Design the arm that joins one motor of a 7-inch quadcopter to its body. In mm from the frame's centre, for the rear left corner:

- Motor axis at (116, 92). The motor sits on top, held from below by four M3 screws on a 19 mm circle. A 7 mm screw head turns with the shaft just below the mounting face.
- The root is clamped between two flat plates, whose edges cross the arm squarely 108 mm from the motor.
- M3 screws through the root at (19, 26), (9.5, 4.5) and (9.75, 31). At the front corners, mirrored, the last is at (9.75, 38).
- Board screw heads, 5.7 mm across, hang from the upper plate at (15.25, 11.75); at the front, mirrored, at (15.25, 18.75).
- Thrust is 21 N upward. The neighbouring blade tips pass 6 mm away, so the arm mustn't swing sideways.
- Three 2.3 mm wires lie side by side along its top.
- Pilots buy it as a spare, so one version for all corners is wanted. 40,000 a year, at low cost.

One version for four corners means a flat arm that can be turned over. I rout it from 6 mm phenolic laminate, chosen for price, and give the root four 3.1 mm holes, of which each corner uses three.

The beam tapers from 11 mm wide at the neck to 9 mm near the motor, always wider than the 7 mm of wires. At the neck the stress is 21 x 93.5 / (11 x 6² / 6) = 30 MPa. The laminate is soft, and the end rises about 7 mm at full thrust; that is the price of the cheap sheet.

Against sideways swing the root runs on as a tongue to the innermost screw, at least 26 mm from the standoff screw. The tongue's outboard side is cut back round the board screw heads in both positions. Where the arm leaves the plates it is 16 mm wide, then narrows through an 8 mm radius.

The motor pad has an 8 mm hole for the turning screw head and a small three-cornered window toward the tip.

CAD program (CadQuery, mm):

```python
"""Arm, drawn as it lies at the rear left corner. Origin on the motor's axis, at the arm's underside; x runs outward along the arm, z up."""

import math
import cadquery as cq

MOTOR_X, MOTOR_Y = 116, 92
ARM_ANGLE = 30
QUADRANTS = [(-1, -1), (1, -1), (1, 1), (-1, 1)]  # front right, front left, rear left, rear right
ARM_T = 6
M3_CLEAR = 3.2
M3_CLOSE = 3.1  # the root screws set each arm's angle
STACK_Y = -3.5
POST_X = 9.75
POST_SPAN = 69
FRONT_POST_Y, REAR_POST_Y = STACK_Y - POST_SPAN / 2, STACK_Y + POST_SPAN / 2
ROOT_NUT = (19, 26)
TONGUE_NUT = (9.5, 4.5)  # each root runs on as a tongue under the stack; the screw at its end keeps the arm from swinging


def square(pitch, y=0):
    return [(sx * pitch / 2, y + sy * pitch / 2) for sx, sy in QUADRANTS]


ARM_EDGE = [(-107, 8, 2), (-97, 8, 4), (-93.5, 5.5, 8), (-15, 4.5, 6), (-9, 11.2, 3), (-4, 11.2, 2), (0, 9.2, 3), (4, 11.2, 2)]
ARM_TIP = [(10, 11.2, 3), (25.3, 3.6, 5)]
ARM_ROOT = [(17, 43, 3), (5, 43, 3), (1.5, 18, 8), (5, 0.5, 4), (15, 0.5, 3.5), (11.5, 11, 4), (11.5, 22.2, 3), (22.5, 22.2, 3)]  # in the frame's coordinates
ARM_WINDOW = [(12, 4.2, 1.6), (20.5, 0, 1.6), (12, -4.2, 1.6)]
MOTOR_PCD, SHAFT_HOLE = 19, 8  # four M3 on the 19 mm circle of 28 mm motors


def outline(corners):
    """A closed wire through corners (x, y, radius), each rounded with its radius."""
    turns = []
    for before, corner, after in zip([corners[-1], *corners], corners, [*corners[1:], corners[0]]):
        at, radius = cq.Vector(*corner[:2]), corner[2]
        back, ahead = (cq.Vector(*before[:2]) - at).normalized(), (cq.Vector(*after[:2]) - at).normalized()
        half = back.getAngle(ahead) / 2
        reach = radius / math.tan(half)
        turns.append((at + back * reach, at + (back + ahead).normalized() * (radius / math.sin(half) - radius), at + ahead * reach))
    last = turns[-1][2]
    path = cq.Workplane("XY").moveTo(last.x, last.y)
    for start, middle, end in turns:
        path = path.lineTo(start.x, start.y).threePointArc((middle.x, middle.y), (end.x, end.y))
    return path.close()


def flip_y(corners):
    return [(x, -y, r) for x, y, r in reversed(corners)]


def on_arm(x, y):
    """A place in the frame as seen from the rear left arm."""
    motor = cq.Location((MOTOR_X, MOTOR_Y, 0), (0, 0, 1), ARM_ANGLE)
    return (motor.inverse * cq.Location((x, y, 0))).toTuple()[0][:2]


MOTOR_HOLES = square(MOTOR_PCD / math.sqrt(2))
ARM_HOLES = [on_arm(*ROOT_NUT), on_arm(*TONGUE_NUT), on_arm(POST_X, -FRONT_POST_Y), on_arm(POST_X, REAR_POST_Y)]  # one arm serves front and rear

root = [(*on_arm(x, y), r) for x, y, r in ARM_ROOT]
side = ARM_EDGE + ARM_TIP
result = (
    outline(side[1:] + flip_y(side) + root[::-1])
    .extrude(ARM_T)
    .cut(outline(ARM_WINDOW).extrude(ARM_T))
    .pushPoints(ARM_HOLES)
    .circle(M3_CLOSE / 2)
    .extrude(ARM_T, combine="cut")
    .pushPoints(MOTOR_HOLES)
    .circle(M3_CLEAR / 2)
    .extrude(ARM_T, combine="cut")
    .pushPoints([(0, 0)])
    .circle(SHAFT_HOLE / 2)
    .extrude(ARM_T, combine="cut")
)
```
